A 150 kg underwater pipe scanner hangs from this plate at the front of its vehicle, its weight about 440 mm ahead. Datum: pipe axis, x right, y up.

- Vehicle: twenty-four M10 on a 550 circle, first at 7.5°, in insulating bushes 13 across and 9.5 long; its opening is 456. An insulating ring, radius 305, lies flat on the rear face, and so does a float below y −228, outside x ±215.
- Scanner frames, blocks tapped M6: x ±394.5; y 168, 230, 292, −193, −255, −317
- On the front, tapped M6: pump at x ±130, y −330, −360; flow dividers at x ±185, y −245, −285
- On the front: anodes, M8, x ±153, ±263, y 275; lifting link, M10, (270, −205)
- Float, M8: x ±265, y −320
- Five leads, up to 8 thick, pass near (−315, 225).

Seawater; six a year.

The plate turns a round bolt pattern into four corners. It is a 640 mm disc with a band across at each pair of frame blocks, laser-cut from 10 mm 6061-T6 and anodised. Ten millimetres also takes the full 9.5 mm of the insulating bushes, whose seats are reamed to 13.

In air the moment is 150 × 9.81 × 0.44 = 647 N m. The upper and lower blocks are 485 apart, so each corner carries 667 N. The weakest section crosses the 84 mm hole for the leads at x 300, where 71 mm of the upper band is left, 94.5 from the screws: 667 × 94.5 / (71 × 10² / 6) = 53 MPa, about a fifth of yield.

The M6 holes are countersunk from the rear, because the float lies flat over the lower frame screws. A second 84 mm hole on the right keeps the plate symmetrical.

The anodes' screws come from the rear. Anodising insulates, so it is masked there 16 mm across round each of the four anode holes: the heads must sit on bare metal, or the zinc protects nothing.

CAD program (FreeCAD, mm):

```python
"""Mount plate, seen from the front: x to the right, y up, z forward from the rear face."""

import math
import FreeCAD as App
import Part
from FreeCAD import Vector

CLEAR = {3: 3.4, 4: 4.5, 5: 5.5, 6: 6.6, 8: 9, 10: 11, 12: 13.5}
CSK_D = 13.6
INNER_X = 407
CLEAT_T = 25
CLEAT_L = 150
CLEAT_SCREWS = (-62, 0, 62)
MOUNT_T, MOUNT_BORE, MOUNT_D, MOUNT_PCD, MOUNT_BOLTS = 10, 456, 640, 550, 24  # vehicle interface: twenty-four M10 on 550
TOP_HAT = (10.2, 13, 9.5, 22, 6)  # pressed in, it insulates a screw from the mount plate: bore, hole, length, flange, flange thickness
MOUNT_ANODES = [(-208, 275), (208, 275)]
MOUNT_CLEATS, MOUNT_FOOT = (230, -255), -372
LINK_PIVOT = (270, -205)
HEEL_SCREWS = [(-265, -320), (265, -320)]
POWER_Z = -345
POWER_SCREWS = [(x, z) for x in (-130, 130) for z in (-15, 15)]
DIVIDER_X = 185
DIVIDER_Z = -265
DIVIDER_SCREWS = (-20, 20)
ANODE_PITCH = 110


def sin(degrees):
    return math.sin(math.radians(degrees))


def cos(degrees):
    return math.cos(math.radians(degrees))


def polar(r, angle):
    return (r * cos(angle), r * sin(angle))


def holes(d, points):
    return [Part.makeCylinder(d / 2, MOUNT_T, Vector(x, y, 0)) for x, y in points]


CLEAT_X = INNER_X - CLEAT_T / 2


def mount_circle():
    return [polar(MOUNT_PCD / 2, (k + 0.5) * 360 / MOUNT_BOLTS) for k in range(MOUNT_BOLTS)]


def mount_ring(hole=CLEAR[10]):
    """The bore and bolt circle of the vehicle interface."""
    return holes(MOUNT_BORE, [(0, 0)]) + holes(hole, mount_circle())


def anode_screws():
    return [(x + s * ANODE_PITCH / 2, z) for x, z in MOUNT_ANODES for s in (-1, 1)]


def mount_screws():
    return [(s * CLEAT_X, z + u) for s in (-1, 1) for z in MOUNT_CLEATS for u in CLEAT_SCREWS]


def hydraulics_screws():
    return [(x, POWER_Z + z) for x, z in POWER_SCREWS] + [(s * DIVIDER_X, DIVIDER_Z + z) for s in (-1, 1) for z in DIVIDER_SCREWS]


def on_rim(y):
    """The x at which the round of the plate reaches a height."""
    return math.sqrt((MOUNT_D / 2) ** 2 - y ** 2)


def line(*points):
    return Part.makePolygon([Vector(x, y, 0) for x, y in points]).Edges


def arc(*points):
    return [Part.Arc(*[Vector(x, y, 0) for x, y in points]).toShape()]


top, low = MOUNT_CLEATS
r = MOUNT_D / 2
y1, y2, y3 = low + CLEAT_L / 2, top - CLEAT_L / 2, top + CLEAT_L / 2
x1, x2, x3 = on_rim(y1), on_rim(y2), on_rim(y3)

outline = (
    arc((x1, y1), (r, 0), (x2, y2))
    + line((x2, y2), (INNER_X, y2), (INNER_X, y3), (x3, y3))
    + arc((x3, y3), (0, r), (-x3, y3))
    + line((-x3, y3), (-INNER_X, y3), (-INNER_X, y2), (-x2, y2))
    + arc((-x2, y2), (-r, 0), (-x1, y1))
    + line((-x1, y1), (-INNER_X, y1), (-INNER_X, MOUNT_FOOT), (INNER_X, MOUNT_FOOT), (INNER_X, y1), (x1, y1))
)
part = Part.Face(Part.Wire(outline)).extrude(Vector(0, 0, MOUNT_T))
part = part.makeFillet(12, [e for e in part.Edges if e.BoundBox.ZLength > MOUNT_T / 2])

screws = mount_screws() + hydraulics_screws()
part = part.cut(
    mount_ring(TOP_HAT[1])
    + holes(84, [(s * 315, top) for s in (-1, 1)])
    + holes(44, [(s * 330, low - 55) for s in (-1, 1)])
    + holes(CLEAR[10], [LINK_PIVOT])
    + holes(CLEAR[8], HEEL_SCREWS + anode_screws())
    + holes(CLEAR[6], screws)
)
# 90 degree countersinks in the rear face
part = part.cut([Part.makeCone(CSK_D / 2, 0, CSK_D / 2, Vector(x, y, 0)) for x, y in screws])

result = part
Part.show(result)
```
